Design the skin of the kiosk's left front door, 200 a year. It carries the pickup hatch, coin unit and lock, 27 kg in all. Datum: x from the cabinet's left wall, y backward from the neighbouring door's face, z from the floor.

- Door area: x 0 to 550, z 120 to 1,800. The top left corner is round, R65; a rolled strip with 12 mm legs is welded in there.
- Cabinet frame at y 48. Hinge pivots at x 8, y 35, z 320, 950 and 1,580.
- Equipment needs 64 mm behind the skin; only the coin unit and its cash box are deeper, up to 110 mm, and reach through an opening in the frame. The face may stand up to 28 mm proud: open at 90°, the door stands beside a dummy wheel that begins at x -56.
- Sliding pane behind the skin, 378 × 480, centred at x 275, z 1,035. Floss 250 across comes out here.
- Coin unit body 40 × 100 at (249, 579), M3 screws on 50 × 110.
- Lock body 24 × 58 at (460, 644), M3 screws 76 apart, upright.
- Light strips 200 × 5, upright, at x 38 and 512, z 1,020.

Indoors, touched by the public.

A folded tray gives a stiff door without a frame. I laser-cut 1.5 mm DC01, fold four flanges, weld and powder coat; at 200 a year no press tool pays.

Depth comes from the equipment. The face stands 25 mm proud and the flanges end at y 45, 3 mm off the frame; only the left one, on the hinge side, ends at y 44. That leaves 68.5 mm inside for the 64 needed; a flush face would leave 43.5.

The swing sets the left flange. Its broken edge turns about the pivot, and the frame is 13 mm away. Ending at y 45, the edge would turn at √(7.7² + 10²) = 12.6 mm, and paint and folding scatter would use up the 0.4 mm between them. At y 44 it turns at √(7.7² + 9²) = 11.8 mm, which leaves 1.2 mm.

Two neighbours must follow. I ask the rolled strip's designer to make it 69 mm wide instead of 70, so that it ends at y 44 too; the start of its curve sweeps as close to the frame as its leg. Its unbroken edge then turns at √(8² + 9²) = 12.0 mm and has 1.0 mm. The flange's edge also stops the open door, against a step in the frame's half of each hinge. I ask the hinges' designer to move that step from 10 to 9 mm from the pivot on this door's three hinges, or the door opens past 90°.

At the round corner the flanges stop 77 mm short of where the door's straight edges would meet, 65 plus the strip's 12 mm leg.

The pickup opening is 354 × 436, so the pane overlaps it by 12 mm at the sides and 22 mm above and below. Coin unit and lock have 1 mm of play all round. Their screws go into clinch nuts in 4.2 mm holes, because 1.5 mm sheet is too thin for a thread. The light strips lie in 204 × 6 slots.

Large cut edges are broken by 0.3 mm for hands and coating. The top hinge is pulled with only 27 × 9.81 × 0.267 / 1.26 = 56 N.

CAD program (FreeCAD, mm):

```python
"""Left door."""

import math

import FreeCAD as App
import Part
from FreeCAD import Vector

WAY = {"x": Vector(1, 0, 0), "y": Vector(0, 1, 0), "z": Vector(0, 0, 1)}
# profiles are drawn in XY and turned to lie across an axis: in (y, z), (x, z) or (x, y)
TURN = {"x": App.Rotation(Vector(1, 1, 1), 120), "y": App.Rotation(Vector(1, 0, 0), 90), "z": App.Rotation()}
SHANK = {3: 4.2, 4: 5.4, 5: 6.4, 6: 8.7}  # holes for self-clinching nuts and standoffs
FAR = 3000  # the length of a cut through everything
EDGE_BREAK = 0.3  # on the cut edges of the large outer steel pieces, which are brushed before bending and welding


def grid(us, vs):
    return [(u, v) for u in us for v in vs]


def corners(w, h, centre=(0, 0)):
    return grid((centre[0] - w / 2, centre[0] + w / 2), (centre[1] - h / 2, centre[1] + h / 2))


def grown(span, by):
    return (span[0] - by, span[1] + by, span[2] - by, span[3] + by)


def about(centre, w, h):
    return (centre[0] - w / 2, centre[0] + w / 2, centre[1] - h / 2, centre[1] + h / 2)


def outline(*points):
    """A polygon; a third number rounds that corner."""
    spots = [Vector(p[0], p[1], 0) for p in points]
    bends = []  # the start, end and arcs of each corner
    for i, p in enumerate(points):
        spot = spots[i]
        r = p[2] if len(p) == 3 else 0
        if not r:
            bends.append((spot, spot, []))
            continue
        back = (spots[i - 1] - spot).normalize()
        ahead = (spots[(i + 1) % len(spots)] - spot).normalize()
        half = back.getAngle(ahead) / 2
        start = spot + back * (r / math.tan(half))
        end = spot + ahead * (r / math.tan(half))
        middle = spot + (back + ahead).normalize() * (r / math.sin(half) - r)
        bends.append((start, end, [Part.Arc(start, middle, end).toShape()]))
    rims = []
    for i, (start, end, arcs) in enumerate(bends):
        rims.append(Part.LineSegment(bends[i - 1][1], start).toShape())
        rims += arcs
    return Part.Face(Part.Wire(rims))


def rect(u0, u1, v0, v1, r=0):
    return outline((u0, v0, r), (u1, v0, r), (u1, v1, r), (u0, v1, r))


def section(t, a, b, c):
    """Sheet of thickness t on the left of a line that turns left at a right angle; the inside radius of the bend is t."""
    a, b, c = Vector(*a), Vector(*b), Vector(*c)
    first = (b - a).normalize() * t
    second = (c - b).normalize() * t
    near = [(a.x, a.y), (b.x, b.y, 2 * t), (c.x, c.y)]
    a, b, c = a + second, b + second - first, c - first
    return outline(*near, (c.x, c.y), (b.x, b.y, t), (a.x, a.y))


def plate(axis, a, b, profile):
    profile.Placement = App.Placement(WAY[axis] * a, TURN[axis])
    return profile.extrude(WAY[axis] * (b - a))


def holes(d, centres):
    return [Part.makeCylinder(d / 2, 2 * FAR, Vector(x, -FAR, z), WAY["y"]) for x, z in centres]


BASE = 120
ROOF = 1800
CORNER = 65
SHEET = 1.5
SPLIT = 550
DOOR_BACK = 45
HINGE_BACK = 44  # the flange beside the hinges ends here, so that its edge clears the frame as the door swings
PROUD = -25
LED_SLOT = (204, 6)
CORNER_LEG = 12
MIDDLE = SPLIT / 2
PICKUP = about((MIDDLE, 1035), 354, 436)
PICKUP_SURROUND = (MIDDLE - 230, MIDDLE + 230, 425, 1355)
COIN, LOCK = (249, 579), (460, 644)
COIN_SCREWS, LOCK_SCREWS = corners(50, 110, COIN), corners(0, 76, LOCK)[:2]
PICKUP_LEDS = grid((PICKUP_SURROUND[0] - 7, PICKUP_SURROUND[1] + 7), (1020,))


def door_tray(x0, x1, face, round_corners, openings, edge, left_back=DOOR_BACK):
    """A door's skin with four flanges and its large openings, their edges broken by edge; round_corners: bottom left, bottom right, top right, top left; the left flange ends at left_back."""
    bend = 2 * SHEET
    stop = [CORNER + CORNER_LEG if r else bend + 1 for r in round_corners]
    flanges = [
        plate("x", x0 + stop[0], x1 - stop[1], section(SHEET, (face, BASE + 100), (face, BASE), (DOOR_BACK, BASE))),
        plate("x", x0 + stop[3], x1 - stop[2], section(SHEET, (DOOR_BACK, ROOF), (face, ROOF), (face, ROOF - 100))),
        plate("z", BASE + stop[0], ROOF - stop[3], section(SHEET, (x0, left_back), (x0, face), (x0 + 100, face))),
        plate("z", BASE + stop[1], ROOF - stop[2], section(SHEET, (x1 - 100, face), (x1, face), (x1, DOOR_BACK))),
    ]
    u0, u1, v0, v1 = grown((x0, x1, BASE, ROOF), -bend)
    skin_corners = [(u0, v0), (u1, v0), (u1, v1), (u0, v1)]
    skin = plate("y", face, face + SHEET, outline(*[(u, v, (CORNER - bend) * r) for (u, v), r in zip(skin_corners, round_corners)]))
    tray = skin.multiFuse(flanges).removeSplitter()
    tray = tray.cut(plate("y", -FAR, FAR, openings)).removeSplitter()

    flange_ends = [(rim.CenterOfMass.x, rim.CenterOfMass.z) for rim in tray.Edges if rim.BoundBox.YLength > 2 * bend]
    mouths = [rim for side in tray.Faces for mouth in side.Wires if not mouth.isSame(side.OuterWire) for rim in mouth.Edges]
    backs = [rim for rim in tray.Edges if rim.CenterOfMass.y > left_back - 1 and rim.Length > bend]
    tray = tray.makeChamfer(edge, mouths + backs)
    bevels = [
        plate("y", face + bend, DOOR_BACK, outline((x + edge, z), (x, z + edge), (x - edge, z), (x, z - edge)))
        for x, z in flange_ends
    ]
    return tray.cut(bevels)


door = door_tray(0, SPLIT, PROUD, (False, False, False, True), rect(*PICKUP, 4), EDGE_BREAK, HINGE_BACK)

cutouts = [rect(*about(COIN, 42, 102), 2), rect(*about(LOCK, 26, 60), 3)]
cutouts += [rect(*about(c, *LED_SLOT[::-1]), 2) for c in PICKUP_LEDS]
door = door.cut([plate("y", -FAR, FAR, c) for c in cutouts] + holes(SHANK[3], COIN_SCREWS + LOCK_SCREWS))

result = door.removeSplitter()
Part.show(result)
```
